On a toy's left side, this link passes the swing of the neck link back to the leg link and holds three links together. Its two pin axes are parallel and 40 mm apart.

Take the inner face of the neck link's eye as zero, outward positive. On the front axis sit the neck link, from 0 to 5.2, and outside it the crank link, from 5.4 to 11.4. On the rear axis sits the leg link, from 0 to 6. All the holes are 6.1 mm. The links must turn freely, go on by a child's push and not fall off.

The gearbox's side is 7.3 inboard of zero. An axle 7.6 mm square crosses below, its centre never nearer than 28 to the line between the pins. The link carries about 4 N along its length if the motor stalls. Quantity: 100,000 a year.

Three links on two axes could take two loose pins and their clips. I mould both pins on the link instead, in ABS, and nothing is left to lose.

The front pin has its barbs 11.8 mm from its root, past two eyes; the rear one has them at 6.4, past one. Each pin is 5.8 thick and split at its end. The barbs measure 6.7 across, so each leg bends 0.3 to pass a 6.1 hole. The roots stand 0.2 inboard of the eyes, on 7.6 mm bosses.

Barbs and slots decide how it is moulded. The link is made on edge, with the parting through both pins, so the two halves form the barbs without slides. That is why the section is a flat lens, 3 thick in the middle and 1.4 at its edges: the slope is the draft. A slot through the long pin cores its thick part. The link bows 8.6 downward and still clears the axle.

The part in build123d (millimetres):

```python
"""Left pin link. Moulded on edge, so its section is a flat lens; the long pin stands at the origin.
z runs outward from the link's middle plane, so the neck link's inner face, the brief's zero, lies at z = 2.2; y points up."""

import math
from build123d import *

PLAY = 0.2  # between faces that rub
LINK = 40  # between the two pin axes
LINK_W, LINK_T = 13, 4
BOW = 8.6
EYE_HUB = 1.2
EYE_RING = 0.8
EYE_L = EYE_HUB + LINK_T + EYE_RING
PIN_D, PIN_SLOT, BARB, PIN_HEAD, PIN_FLATS = 5.8, 1.5, 0.45, 2.4, 4.6
PIN_LEG = EYE_L + 2 * PLAY
PIN_NECK_SLOT = (2.8, 3.5)
PIN_LINK_T, PIN_LINK_BOSS = 3, 7.6
LAYER = LINK_T + PLAY
LOW = (Align.CENTER, Align.CENTER, Align.MIN)


def polar(centre, radius, angle):
    return centre[0] + radius * math.cos(math.radians(angle)), centre[1] + radius * math.sin(math.radians(angle))


def bearing(a, b):
    return math.degrees(math.atan2(b[1] - a[1], b[0] - a[0]))


def bowed(a, b, bow):
    """The arc from a to b that stands bow to the left of its chord."""
    middle = polar(((a[0] + b[0]) / 2, (a[1] + b[1]) / 2), bow, bearing(a, b) + 90)
    return Edge.make_three_point_arc(a, middle, b)


def pin_head(grip):
    """The pin's own circle, set off to +x and -x to make two barbs with a rounded lead-in."""
    r, tip = PIN_D / 2, grip + PIN_HEAD
    with BuildPart() as head:
        for x in (-BARB, BARB):
            with BuildSketch(Plane.XZ):
                with BuildLine():
                    Polyline((x + r - 0.9, tip), (x, tip), (x, grip), (x + r, grip), (x + r, grip + 0.4))
                    TangentArc((x + r, grip + 0.4), (x + r - 0.9, tip), tangent=(0, 1))
                make_face()
            revolve(axis=Axis((x, 0, 0), (0, 0, 1)))
    return head.part


def snap_pin(grip):
    """A split pin along z, whose barbs begin grip above its root. Its legs are as long as an eye, which so bears at their root."""
    tip, root = grip + PIN_HEAD, grip - PIN_LEG + 0.05
    half = [(PIN_NECK_SLOT[0] / 2, root), (PIN_NECK_SLOT[1] / 2, grip - 0.3), (PIN_SLOT / 2, grip + 0.5), (PIN_SLOT / 2, tip + 1)]
    with BuildPart() as pin:
        add(pin_head(grip))
        Box(2 * PIN_D, PIN_FLATS, 2 * tip, mode=Mode.INTERSECT)
        Cylinder(PIN_D / 2, grip, align=LOW)
        with BuildSketch(Plane.XZ) as slot:
            Polygon(*half, *[(-x, z) for x, z in half[::-1]], align=None)
            fillet(slot.vertices().filter_by_position(Axis.Y, root - 1, grip), 0.7)
        extrude(amount=PIN_D, both=True, mode=Mode.SUBTRACT)
    return pin.part


arc, r, half = bowed((0, 0), (LINK, 0), -BOW), LINK_W / 2, PIN_LINK_T / 2
lens = [(0, -half), (r - 0.5, 0.3 - half), (r, 0.8 - half), (r, half - 0.8), (r - 0.5, half - 0.3), (0, half)]
with BuildPart() as link:
    with BuildSketch(Plane(arc @ 0, x_dir=(arc % 0).cross(Vector(0, 0, -1)), z_dir=arc % 0)):
        Polygon(*lens, *[(-x, z) for x, z in lens[-2:0:-1]], align=None)
    sweep(path=arc)
    for x, grip in ((0, EYE_HUB + LAYER + PIN_LEG), (LINK, PIN_LEG)):
        with BuildSketch(Plane.XZ.shift_origin((x, 0, 0))):
            Polygon(*lens[:-1], (PIN_LINK_BOSS / 2, half - 0.3 * PIN_LINK_BOSS / 2 / (r - 0.5)), (PIN_LINK_BOSS / 2, LINK_T / 2), (0, LINK_T / 2), align=None)
        revolve(axis=Axis((x, 0, 0), (0, 0, 1)))
        with Locations((x, 0, LINK_T / 2)):
            add(snap_pin(grip))
    with BuildSketch(Plane.XZ):  # cores the long pin
        with Locations((0, LINK_T / 2 + 1.9)):
            SlotOverall(3.6, PIN_SLOT, rotation=90)
    extrude(amount=PIN_D, both=True, mode=Mode.SUBTRACT)

result = link.part
```
